Design the swing arm that carries one drive wheel of a warehouse robot. Datum: the axle's centre; x aft, z up.

- Pivot: 25 mm pin at x 250, z -35, between two blocks 51.2 mm apart. Flanged bushes, 32 mm outside, 20 mm long, flange 3.5 mm.
- Inner side: reducer with a 76 mm spigot and four M8 threads on a 94 mm circle, at 45 degrees to its motor's axis.
- Outer side: bearing housing with a 76 mm spigot, 110 mm flange and four 9 mm holes on the same circle, midway between the reducer's. The whole pattern is turned 10 degrees, so that the motor points forward and up.
- Spring: 1,340 N down at x 120, on a seat with a 12 mm stem; the arm's face there is at z -10.
- Tyre: 870 N up, 64 mm outside the arm's middle.
- Wheel travel: 10 mm each way, stopped by the top of the robot's base plate at z -70 and a plate at z 100.
- One left and one right a robot; 600 a year.

Axle and pivot must be parallel, or the tyre scrubs. I mill the arm from 6061 plate and cut both bores in one set-up.

Its thickness follows from the pivot: 51.2 mm less two flanges and 0.1 mm of play each side leaves 44 mm, which holds both 20 mm bushes. Strength is no issue. At the spring's 12 mm hole the arm is 48 mm high, and 870 N x 120 mm on (44 - 12) x 48²/6 mm³ gives under 9 MPa.

Round the axle the plate reaches 61 mm forward and 58 mm down, enough to back the 110 mm flange. The arm makes its own stops: a toe 12 mm above the base plate, and a horn 10 mm below the upper plate.

Both faces have the same threads, counterbores and lead-ins, so one part serves left and right. The tyre's offset loads the bushes with 56 Nm over a short base, so their wear needs watching.

The part in CadQuery (millimetres):

```python
"""Carriage. The drive wheel's swing arm, drawn as on the left side: x runs aft from the axle, y is the height above it (the brief's z),
and z runs outward from the robot's centre plane, so that the arm's faces lie at 306 and 350. Its faces are alike, so it serves both sides. Its toe stops on the base plate, and its horn under the drive top plate."""

import cadquery as cq

PITCH = {3: 0.5, 4: 0.7, 5: 0.8, 6: 1, 8: 1.25, 10: 1.5}
CLEAR = {3: 3.4, 4: 4.5, 5: 5.5, 6: 6.6, 8: 9}
COUNTERBORE = {5: (10, 8), 6: (11, 7), 8: (14, 9)}
LEAD_IN = 0.5
BASE_Z, BASE_T = 24, 6
BASE_TOP = BASE_Z + BASE_T
WHEEL_R = 100
HOUSING_D = 76
CARRIAGE_V = (306, 350)
CARRIAGE_R = 12
ARM_TOP = 90
PIVOT = (250, 65)
BUSH_D = 32
CARRIAGE_OUTLINE = [(-61, 42), (277, 42), (277, ARM_TOP), (61, ARM_TOP), (61, 150), (30, 190), (-5, 190), (-61, 150)]
SPRING_X = 120
SPRING_V = sum(CARRIAGE_V) / 2
SEAT_BOSS = (12, 7)
INCLINE, FLANGE_PCD = 10, 94


def drilled(body, first, d, depth):
    """Four holes on the flange's pitch circle, into both faces."""
    for v, inward in zip(CARRIAGE_V, (1, -1)):
        body = (
            body.copyWorkplane(cq.Workplane("XY", origin=(0, 0, v)))
            .polarArray(FLANGE_PCD / 2, first - INCLINE, 360, 4)
            .circle(d / 2)
            .cutBlind(inward * depth)
        )
    return body


def tapped(body, first, d, depth):
    """A blind thread, with its core hole three pitches and 1 mm deeper."""
    body = drilled(body, first, d, depth)
    return drilled(body, first, d - PITCH[d], depth + 3 * PITCH[d] + 1)


def counterbored(body, first, d):
    body = (
        body.copyWorkplane(cq.Workplane("XY", origin=(0, 0, CARRIAGE_V[1])))
        .polarArray(FLANGE_PCD / 2, first - INCLINE, 360, 4)
        .hole(CLEAR[d])
    )
    return drilled(body, first, *COUNTERBORE[d])


thick = CARRIAGE_V[1] - CARRIAGE_V[0]
part = (
    cq.Workplane("XY", origin=(0, 0, CARRIAGE_V[0]))
    .polyline([(x, z - WHEEL_R) for x, z in CARRIAGE_OUTLINE])
    .close()
    .extrude(thick)
    .edges("|Z")
    .fillet(CARRIAGE_R)
)

# The housing and bush bores, with a lead-in at each face
part = (
    part.copyWorkplane(cq.Workplane("XY", origin=(0, 0, CARRIAGE_V[1])))
    .hole(HOUSING_D)
    .copyWorkplane(cq.Workplane("XY", origin=(0, 0, CARRIAGE_V[1])))
    .pushPoints([(PIVOT[0], PIVOT[1] - WHEEL_R)])
    .hole(BUSH_D)
    .edges("%CIRCLE")
    .filter(lambda e: e.IsClosed())
    .chamfer(LEAD_IN)
)

# Housing screws, then reducer screws
part = tapped(part, 0, 8, 20)
part = counterbored(part, 45, 8)

# Spring seat
part = (
    part.copyWorkplane(cq.Workplane("XZ", origin=(SPRING_X, ARM_TOP - WHEEL_R, SPRING_V)))
    .circle(SEAT_BOSS[0] / 2)
    .cutBlind(ARM_TOP - BASE_TOP)
)

result = part
```
